The vertical ram of a loader slides in a box-shaped housing. This part closes the box and carries the lift drive. Positions are from the housing's middle, seen from the front, right and up positive.
- Two steel sides, 25 thick and 395 high, centred at ±107.5, with M10 threads in their edges at ±55 and ±165. The left one has 8 mm dowels at ±110, standing 12 proud.
- Drive: axis at (-14.8, 80.5), nose 80 across. It shifts 5 either way sideways to set the mesh. Six M6 screws hold it, at 0 and ±46 across and ±77 up from the axis.
- Adjusting bar: two M5 at (64.7, 18.5) and (64.7, 142.5).
- Behind: a pinion guard on two M5 at (-51.8, 44.5) and (-51.8, 116.5), two M6 hose clips at (83, -20) and (58, -171), and a lubricating arm on one M6 at (-2.1, -155.5), adjustable 5 either way.
- Worst load, when drive and brake stop the ram together: 7.5 kN vertically at the pinion, 25 behind the plate.
- 120 a year.

The lift load enters through the drive and leaves through the two sides, so this is a structural plate: S235, 240 x 395 x 20 mm. It is laser-cut from 25 mm plate, then faced to 20 mm on the back, where the sides seat, and on the front, where the drive slides. Its slots are milled, and it is drilled, tapped, reamed and painted with its seats masked.

Eight counterbored M10 screws join it to the sides, with 9 mm of plate left under their heads. On the left, one dowel enters a reamed hole and the other a blind slot 8.03 mm wide and about 10 mm long. The slot points at the first hole, so it takes up the scatter in their distance without letting the plate turn.

The drive's opening is 90 mm, which gives the 80 mm nose exactly its 5 mm each way. The six M6 threads go right through the 20 mm. The lubricating arm's screw has a 6.6 mm slot with 10 mm of slide, sunk 8.5 mm for the head, so its wheel can be set to the rack from outside.

The part in CadQuery (millimetres):

```python
"""Front plate."""

import math
import cadquery as cq


def grid(us, vs):
    return [(u, v) for u in us for v in vs]


def row(first, pitch, count):
    return [first + k * pitch for k in range(count)]


def both(half, middle=0):
    return [middle - half, middle + half]


PITCH = {3: 0.5, 4: 0.7, 5: 0.8, 6: 1, 8: 1.25, 10: 1.5, 12: 1.75, 16: 2}  # ISO 261
CLEAR = {3: 3.4, 4: 4.5, 5: 5.5, 6: 6.6, 8: 9, 10: 11}  # ISO 273
COUNTERBORE = {4: (8, 4.5), 5: (9.5, 5.5), 6: (11, 6.5), 8: (15, 9), 10: (18, 11)}  # for ISO 4762: across, deep
REAM_STOCK, SMALL_THREAD = 0.2, 12  # left for the reamer; depth of the small blind threads
BREAK = 0.5  # lead-in of bores and ends
TOOTH_PITCH = 20 / 3
RACK_LINE = 22
PINION_TEETH = 30
OILER_TEETH = 18
PINION_R, OILER_R = (teeth * TOOTH_PITCH / (2 * math.pi) for teeth in (PINION_TEETH, OILER_TEETH))
PINION_OFF, OILER_OFF = RACK_LINE + PINION_R, RACK_LINE + OILER_R  # from the rack's back
AXLE_SINK, AXLE_SINK_H, AXLE_SLIDE = 14, 8.5, 10
NOSE_HOLE = 90
GUARD_HOLES = grid(both(36), [-37])
Z_PLATE_W, Z_PLATE_SLOTS = 130, grid(row(-46, 46, 3), both(77))
JACK_GAP = 4
Z_BAR_W, Z_BAR_SCREWS = 21, both(62)
HOUSING_W = 240
HOUSING_H = 395
SIDE_T = 25
FRONT_T = 20
HOUSING_SCREWS = row(-165, 110, 4)
FRONT_DOWELS = both(110)
SIDE_U = (HOUSING_W - SIDE_T) / 2
DOWEL_D = 8
DOWEL_DEEP = 13
DOWEL_SLIDE, DOWEL_PLAY = 2, 0.03  # the room of a second dowel, along and across its slot
FRONT_CLIPS = [(83, -20), (58, -171)]
Z_RACK_U = 39
Z_PINION, Z_OILER = (Z_RACK_U - PINION_OFF, 80.5), (Z_RACK_U - OILER_OFF, -155.5)
Z_BAR_AT = (Z_PINION[0] + Z_PLATE_W / 2 + JACK_GAP + Z_BAR_W / 2, Z_PINION[1])


def shifted(spots, by):
    return [(u + by[0], v + by[1]) for u, v in spots]


EDGE_SCREWS = grid(both(SIDE_U), HOUSING_SCREWS)
FRONT_PINS = grid([-SIDE_U], FRONT_DOWELS)
Z_GUARD_TAPS = shifted([(v, u) for u, v in GUARD_HOLES], Z_PINION)
Z_SLOT_TAPS = shifted(Z_PLATE_SLOTS, Z_PINION)
Z_BAR_TAPS = shifted(grid([0], Z_BAR_SCREWS), Z_BAR_AT)

BACK = cq.Workplane("XY")
FRONT = cq.Workplane("XY", origin=(0, 0, FRONT_T))


def tapped(plate, face, into, spots, m, deep):
    """A blind thread, drilled three pitches deeper; into is +1 or -1, the way along Z."""
    return (
        plate.copyWorkplane(face)
        .pushPoints(spots)
        .circle(m / 2)
        .cutBlind(into * deep)
        .copyWorkplane(face)
        .pushPoints(spots)
        .circle((m - PITCH[m]) / 2)
        .cutBlind(into * (deep + 3 * PITCH[m]))
    )


def hole_and_slot(plate, spots, d, deep):
    """For two dowels: a reamed hole locates the first; the second lies in a slot that points at it, and takes up the scatter of their distance."""
    first, second = spots
    width = d + DOWEL_PLAY
    return (
        plate.copyWorkplane(BACK)
        .pushPoints([first])
        .circle(d / 2)
        .cutBlind(deep)
        .copyWorkplane(BACK)
        .pushPoints([first])
        .circle((d - REAM_STOCK) / 2)
        .cutBlind(deep + 1)
        .copyWorkplane(BACK)
        .pushPoints([second])
        .slot2D(DOWEL_SLIDE + width, width, 90)
        .cutBlind(deep)
        .faces("<Z")
        .edges(cq.selectors.BoxSelector((first[0] - d, first[1] - d, -1), (second[0] + d, second[1] + d, 1)))
        .chamfer(BREAK)
    )


plate = cq.Workplane("XY").box(HOUSING_W, HOUSING_H, FRONT_T, centered=(True, True, False))
plate = hole_and_slot(plate, FRONT_PINS, DOWEL_D, DOWEL_DEEP)
plate = (
    plate.copyWorkplane(FRONT)
    .pushPoints(EDGE_SCREWS)
    .cboreHole(CLEAR[10], *COUNTERBORE[10])
    .copyWorkplane(FRONT)
    .pushPoints([Z_PINION])
    .hole(NOSE_HOLE)
    .copyWorkplane(FRONT)
    .pushPoints(Z_SLOT_TAPS)
    .hole(6)
    .copyWorkplane(FRONT)
    .pushPoints([Z_OILER])
    .slot2D(AXLE_SLIDE + CLEAR[6], CLEAR[6])
    .cutBlind(-FRONT_T)
    .copyWorkplane(FRONT)
    .pushPoints([Z_OILER])
    .slot2D(AXLE_SLIDE + AXLE_SINK, AXLE_SINK)
    .cutBlind(-AXLE_SINK_H)
)
plate = tapped(plate, FRONT, -1, Z_BAR_TAPS, 5, SMALL_THREAD)
plate = tapped(plate, BACK, 1, Z_GUARD_TAPS, 5, SMALL_THREAD)
plate = tapped(plate, BACK, 1, FRONT_CLIPS, 6, SMALL_THREAD)

result = plate
```
